- Carries the striking ball inside a garden bell and hangs freely from a staple.
- The staple is 6.35 mm wire, 13.65 mm wide inside. The rod must swing every way on it but never come off.
- Datum: the point where rod and staple touch. The crown is 20.8 mm above it, the bell's mouth 262 mm below. Nothing may show below the mouth.
- The ball weighs 0.49 kg, is 22 mm thick with a 6.7 mm bore, and is slid on from below and welded. Its middle belongs 233 mm below the datum.
- Owners may tie on a thin pull cord below the ball.
- Outdoors, sheltered by the bell; 24 a year.

One length of 6.35 mm mild steel rod does it all, bent at one end. It slides into the ball's bore with 0.35 mm to spare.

The eye has a 10 mm centre-line radius, so it is 13.65 mm across inside and loose on the 6.35 mm wire. It wraps 300 degrees and leaves a gap of about 4.1 mm. The staple's wire can't pass that, so the rod is threaded on before the staple is welded in, and no weld is needed to close the eye. A short reverse bend brings the shank under the eye's middle, so the ball hangs plumb.

From the eye's middle to the tip is 253 mm, which ends 2 mm above the mouth. With the ball in place, 16 mm of tail is left below it, with a 3.2 mm cross hole for the cord.

CAD program (CadQuery, mm):

```python
"""Clapper rod. Its origin is the middle of the eye, whose gap is too narrow for the staple."""

from math import acos, cos, radians, sin
import cadquery as cq

wire_d = 6.35
eye_r, eye_wrap, rod_length = 10, 300, 253  # length: from the middle of the eye to the tip
cord_hole = 3.2
cord_z = 6


def crook(radius, neck_r):
    """An eye centred over its shank: the angle of the bend at its neck, and how far below the eye's middle that bend starts."""
    angle = acos(neck_r / (radius + neck_r))
    return angle, (radius + neck_r) * sin(angle)


def on_eye(a):
    return eye_r * cos(a), eye_r * sin(a)


angle, start = crook(eye_r, eye_r)
wrap = radians(eye_wrap)
path = (
    cq.Workplane("XZ")
    .moveTo(0, -rod_length)
    .lineTo(0, -start)
    .threePointArc(
        (eye_r - eye_r * cos(angle / 2), -start + eye_r * sin(angle / 2)),
        on_eye(-angle),
    )
    .threePointArc(on_eye(wrap / 2 - angle), on_eye(wrap - angle))
)
rod = cq.Workplane("XY", origin=(0, 0, -rod_length)).circle(wire_d / 2).sweep(path)

cord = (
    cq.Workplane("YZ")
    .center(0, cord_z - rod_length)
    .circle(cord_hole / 2)
    .extrude(wire_d, both=True)
)

result = rod.cut(cord)
```
